- Needed: 5,000 a year, one per servo motor.
- Job: holds the shaft seal at the motor's front and keeps the front bearing's outer ring in place.
- Datum: the seat on the motor's bracket; rearwards is positive.
- Bracket: recess of 78 diameter; three blind M3 threads on a 68 circle, 120° apart; an O-ring in the bracket's face, in a groove between diameters 55.3 and 60.3.
- Bearing: bore 52 in the bracket; a 0.2 mm shim lies on the outer ring, its front at +2.3 mm.
- Seal: 32 × 45 × 6, from −3.8 to +2.2 mm, pressed in from the rear.
- Shaft collar: 32 diameter, turning at up to 4,500 rpm through the plate.
- Load: a light spring preload pushes the bearing forwards.
- Reducer grease stands in front.

The plate is a stepped disc whose die parts at the seat, so a die casting in A380 gives nearly all of it. One chucking then turns the 51.96 mm spigot and the 45 mm seal bore, and the seal runs true to the bearing.

The spigot is 2.3 mm long and reaches the shim. The flange is 74 mm across and 3 mm thick, and its screw holes lie outside the O-ring and the bracket's threads are blind, so grease that creeps in along the screws gets no further. A raised centre, 2 mm higher, gives the seal its depth and covers its front. Its 33.5 mm hole leaves 0.75 mm all round the collar.

The screw heads lie in notches 1 mm deep that are open to the rim, which the die forms without a slide.

The part in CadQuery (millimetres):

```python
"""Seal plate. Z = 0 is its seat, and Z points rearwards.

A size that ends in _AT is a distance behind the motor's mounting face, which lies 1.5 in front of the seat.
"""

import cadquery as cq

SLIP = 0.04
LEAD_IN = 0.5
STOCK = 0.5  # on the machined faces of castings
CLEARANCE = {3: 3.4, 4: 4.5, 5: 5.5}
PLATE_AT = 1.5
PLATE_D, PLATE_T, PLATE_PCD, PLATE_HOLE = 74, 3, 68, 33.5
CROWN_D, CROWN_TOP_D, CROWN_H, DISH_D, DISH = 57, 51, 2, 40, 0.4
PLATE_SINK_D, PLATE_SINK = 7, 1
PLATE_SCREWS = [90, 210, 330]
SEAL_D = 45
SEAL_AT = -2.3
FRONT_BEARING, FRONT_BEARING_AT = (25, 52, 15, 33.6), 4  # 6205
SHIM_T = 0.2


def outline(points):
    """A polygon; a third number rounds that corner."""
    corners = [p[:2] for p in points]
    sketch = cq.Sketch().polygon([*corners, corners[0]])
    for x, y, *radius in points:
        if radius:
            sketch = sketch.vertices(cq.selectors.NearestToPointSelector((x, y, 0))).fillet(radius[0]).reset()
    return sketch


def revolved(points):
    """Points (radius, z) of a section that is revolved about Z."""
    return cq.Workplane("XZ").placeSketch(outline(points)).revolve(360, (0, 0, 0), (0, 1, 0))


def turned_away(contour, side, end):
    """What the lathe takes off: all between a contour, the radius "side" and the level "end"."""
    return revolved([*contour, (side, contour[-1][1]), (side, end), (contour[0][0], end)])


def mouth(d, z, way=1, size=LEAD_IN):
    """The lead-in of a bore that goes from the face at z toward the rear (way 1) or the front (-1)."""
    return [(d / 2 + size, z), (d / 2, z + way * size)]


def nose(d, z, way=1, size=LEAD_IN):
    """The lead-in of a shaft that begins at z and goes toward the rear (way 1) or the front (-1)."""
    return [(d / 2 - size, z), (d / 2, z + way * size)]


PLATE_SPIGOT = FRONT_BEARING_AT - SHIM_T - PLATE_AT
PLATE_BACK = [(SEAL_D / 2 - 1, PLATE_SPIGOT), *nose(FRONT_BEARING[1] - SLIP, PLATE_SPIGOT, -1), ((FRONT_BEARING[1] - SLIP) / 2, 0)]
PLATE_BORE = [*mouth(SEAL_D, PLATE_SPIGOT, -1), (SEAL_D / 2, SEAL_AT - PLATE_AT), (PLATE_HOLE / 2 - 1, SEAL_AT - PLATE_AT)]


def cast_seal_plate():
    """A stepped disc that holds the lip seal and the front bearing; the die parts at its seat."""
    top, end, seat, floor = -PLATE_T - CROWN_H, PLATE_SPIGOT + STOCK, FRONT_BEARING[1] / 2, SEAL_AT - PLATE_AT + STOCK
    casting = revolved([
        (PLATE_D / 2, STOCK), (PLATE_D / 2 - 0.2, -PLATE_T, 0.5), (CROWN_D / 2, -PLATE_T, 1), (CROWN_TOP_D / 2, top, 1.5), (DISH_D / 2, top),
        (DISH_D / 2 - DISH, top + DISH), (PLATE_HOLE / 2 + 0.1, top + DISH), (PLATE_HOLE / 2, floor), (SEAL_D / 2 - 0.75, floor, 0.8),
        (SEAL_D / 2 - 0.3, end), (seat + 0.3, end), (seat + 0.6, STOCK, 0.8)])
    front = cq.Workplane("XY", origin=(0, 0, -PLATE_T))
    # The screws' heads lie in notches that are open to the rim
    notches = (
        front.polarArray((PLATE_PCD + PLATE_SINK_D) / 2, PLATE_SCREWS[0], 360, len(PLATE_SCREWS))
        .slot2D(2 * PLATE_SINK_D, PLATE_SINK_D)
        .extrude(PLATE_SINK, taper=8)
    )
    holes = (
        front.polarArray(PLATE_PCD / 2, PLATE_SCREWS[0], 360, len(PLATE_SCREWS))
        .circle((CLEARANCE[3] + 0.5) / 2)
        .extrude(PLATE_T + STOCK, taper=4)
    )
    return casting.cut(notches).cut(holes)


result = (
    cast_seal_plate()
    .cut(turned_away(PLATE_BACK, PLATE_D, PLATE_SPIGOT + 1))
    .cut(turned_away(PLATE_BORE, 0, PLATE_SPIGOT + 1))
)
```
